- Outer surface of a small aircraft's fixed tailplane, which lies between two booms 744 mm apart.
- Section: NACA 0012 on a 195 mm chord, the same all along. Datum: the leading edge.
- The elevator hinges 135 mm aft of the datum and needs a 1 mm gap ahead of its hinge line.
- Inside, to support it: five ribs (one at each end, others at the middle and 180 mm each side of it), a strip behind the leading edge, and a hinge spar from 122 to 134 mm.
- Load: air pressure of about 1 kPa, either way.
- Sun, rain, and some exhaust oil from the propeller ahead.
- The shop does no laminating.
- 20 tailplanes a year.

NACA 0012 is symmetrical, so I split the skin at the leading edge and use one shape for top and bottom: two a tailplane, 40 a year from one forming tool. Each half is an open shell only 12 mm deep with no undercut, so 1 mm ABS sheet draws over the tool and lifts off.

The skin is 744 mm long and trimmed square. It ends 134 mm aft, which leaves the elevator its 1 mm gap and puts the rear edge on the hinge spar. At the front each half stops 0.09 mm short of the seam, so trimming errors don't hold the two apart; the strip behind backs the joint.

The ribs and the two strips carry the sheet along all its edges, and its curve stiffens it between them. Paint keeps sun and oil off the ABS.

CAD program (build123d, mm):

```python
"""Tailplane skin."""

import math
from build123d import *

BUTT = 0.09  # a formed edge stops this far short of its seam
WING_FOIL = (0.15, 0.03)  # thickness and camber, NACA 3415
SKIN = 1
TRAILING_EDGE = 1.1  # half its thickness
BOOM_X, BOOM_HALF = 388, 16
CENTRE_END = BOOM_X - BOOM_HALF
HINGE_GAP = 1
TAIL_CHORD = 195
ELEVATOR_CHORD = 60
TAIL_FOIL = (0.12, 0)  # NACA 0012
TAIL_HINGE = TAIL_CHORD - ELEVATOR_CHORD
UP, DOWN, AFT, AHEAD, LEFT, RIGHT = (Vector(v) for v in ((0, 0, 1), (0, 0, -1), (0, 1, 0), (0, -1, 0), (1, 0, 0), (-1, 0, 0)))


def cos(degrees):
    return math.cos(math.radians(degrees))


def outline(corners, inset=0):
    """A face through corners (x, y, radius), counter-clockwise, drawn in by inset."""
    points, ends, edges = [Vector(c[0], c[1]) for c in corners], [], []
    for k, corner in enumerate(corners):
        u, v = (points[k] - points[k - 1]).normalized(), (points[(k + 1) % len(points)] - points[k]).normalized()
        turn = math.atan2(u.cross(v).Z, u.dot(v))
        tip = points[k] + UP.cross(u + v) * (inset / (1 + u.dot(v)))
        radius = corner[2] - math.copysign(1, turn) * inset if len(corner) > 2 and corner[2] else 0
        back = radius * math.tan(abs(turn) / 2)
        ends.append((tip - u * back, tip + (v - u).normalized() * radius * (1 / math.cos(turn / 2) - 1), tip + v * back, radius))
    for (start, middle, end, radius), following in zip(ends, ends[1:] + ends[:1]):
        edges += [Edge.make_three_point_arc(start, middle, end)] if radius else []
        edges.append(Edge.make_line(end, following[0]))
    return Face(Wire(edges))


TOP, BOTTOM = FACES = (1, -1)


def foil_height(chord, y, face, foil=WING_FOIL):
    """Height of the upper or lower surface of a four-digit NACA section with a blunt trailing edge."""
    f = y / chord
    half = 5 * foil[0] * chord * (0.2969 * f**0.5 - 0.126 * f - 0.3516 * f**2 + 0.2843 * f**3 - 0.1036 * f**4) + TRAILING_EDGE * f
    camber = foil[1] * chord * ((0.8 * f - f * f) / 0.16 if f < 0.4 else (0.2 + 0.8 * f - f * f) / 0.36)
    return camber + face * half


def foil_curve(chord, face, inset=0, foil=WING_FOIL):
    """One surface from nose to trailing edge in the XY plane, drawn in by inset."""
    points, count = [Vector(inset, 0)], 18
    for k in range(1, count + 1):
        y = chord * (1 - cos(90 * k / count))
        along = Vector(0.02, foil_height(chord, y + 0.01, face, foil) - foil_height(chord, y - 0.01, face, foil)).normalized()
        shift = along.cross(UP) * face * inset if k < count else Vector(0, -face * inset / along.X)
        points.append(Vector(y, foil_height(chord, y, face, foil)) + shift)
    return Edge.make_spline(points, parameters=list(range(count + 1)))


def closed(*runs):
    """A face from curves and points in a row, joined by straight lines."""
    edges = [r for r in runs if isinstance(r, Edge)]
    ends = [(r @ 0, r @ 1) if isinstance(r, Edge) else (Vector(r), Vector(r)) for r in runs]
    edges += [Edge.make_line(a[1], b[0]) for a, b in zip(ends, ends[1:] + ends[:1]) if (a[1] - b[0]).length > 1e-5]
    return Face(Wire(edges))


def skin_face(chord, face, foil=WING_FOIL):
    section = closed(foil_curve(chord, face, 0, foil), foil_curve(chord, face, SKIN, foil).reversed(reconstruct=True))
    return (section - outline([(-4, -BUTT), (4, -BUTT), (4, BUTT), (-4, BUTT)])).faces()[0]


with BuildPart() as part:
    with BuildSketch(Plane.YZ):
        add(skin_face(TAIL_CHORD, TOP, TAIL_FOIL))
        Rectangle(2 * (TAIL_HINGE - HINGE_GAP), 100, mode=Mode.INTERSECT)
    extrude(amount=CENTRE_END, both=True)

result = part.part
```
